- Hard track for one row of rollers in the moving table of a small slide.
- Datum: the square inner corner of a groove in the aluminium table; x out from the groove's floor, z along it.
- The groove holds the part on two faces. A window through the table interrupts both for up to 5.5 mm, centred 13.2 mm from the table's rear end, and loaded rollers cross it, 2.5 mm apart. Rollers, 1.59 mm in diameter and 1.4 long, have their centres at x 1.58, z 1.77 and press at 45 degrees into the corner.
- Eight rollers in the row, up to 65 N each.
- Lengthwise: 37.85 mm between a plate and a washer, which must clamp on the table. Rollers come within 2.0 mm of the rear end.
- It is slid in last, past rollers already in place.
- The same piece should serve all four groove corners: 4,800 a year.

The load comes at 45 degrees into a square corner, so the strip is a block 1.5 x 1.9 mm with its free corner cut away to a slanted track. Both legs bear on the groove, and the force passes between them without tipping the strip. Over the table's window the strip is a beam. Even if it only rested on the window's edges, 5.5 mm apart, three rollers at 65 N would bend it with 106 N mm. That gives about 350 MPa, far below the yield of hardened O1, and a sag under 0.006 mm.

It starts as drawn O1 flat wire, sawn to length. The track is ground with the two seats after hardening, because their distance decides the roller fit.

A 0.25 mm chamfer on the back edge clears the groove's inner corner, so the strip seats on its faces. At each end the last 1.4 mm of track slopes away at 20 degrees. This picks up the waiting rollers as the strip slides in, and still ends short of their 2.0 mm limit. Both ends are alike, so one piece fits all four places when turned.

At 37.65 mm long, it has 0.2 mm of end play, and the washer and plate tighten on the table.

The model, in CadQuery:

```python
"""Small way. Its origin is the groove's corner; the rollers run on the slanted face."""

import math
import cadquery as cq

ROOT2 = math.sqrt(2)
SEAT_X = 7.05
WAY_A = 2.54
WAY_END_PLAY = 0.2  # so that washer and plate seat on the aluminium table and not on the way
WAY_TIP_X = SEAT_X - WAY_A * ROOT2
ROLLER_D = 1.59
TABLE_WEB, GROOVE_H = 3.8, 5.84
TABLE_L = 37.85
STRIP_W, STRIP_H = 1.5, 1.9  # the small ways
STRIP_CHAMFER = 0.25  # clears the groove's corner
STRIP_RAMP_L, STRIP_RAMP = 1.4, 20  # each end of the track slopes away, to pick up the rollers
STRIP_L = TABLE_L - WAY_END_PLAY
STRIP_LEG = GROOVE_H / 2 - (ROLLER_D * ROOT2 - (WAY_TIP_X - TABLE_WEB / 2))
SIDES = (-1, 1)

way = (
    cq.Workplane("XZ")
    .polyline([
        (STRIP_CHAMFER, 0),
        (STRIP_W, 0),
        (STRIP_W, STRIP_LEG - STRIP_W),
        (STRIP_LEG - STRIP_H, STRIP_H),
        (0, STRIP_H),
        (0, STRIP_CHAMFER),
    ])
    .close()
    .extrude(STRIP_L / 2, both=True)
)
for s in SIDES:
    ramp = cq.Plane(
        origin=(STRIP_LEG / 2, s * (STRIP_L / 2 - STRIP_RAMP_L), STRIP_LEG / 2),
        normal=(1, s * ROOT2 * math.tan(math.radians(STRIP_RAMP)), 1),
    )
    way = way.cut(cq.Workplane(ramp).rect(4 * STRIP_RAMP_L, 4 * STRIP_RAMP_L).extrude(STRIP_H))

result = way
```
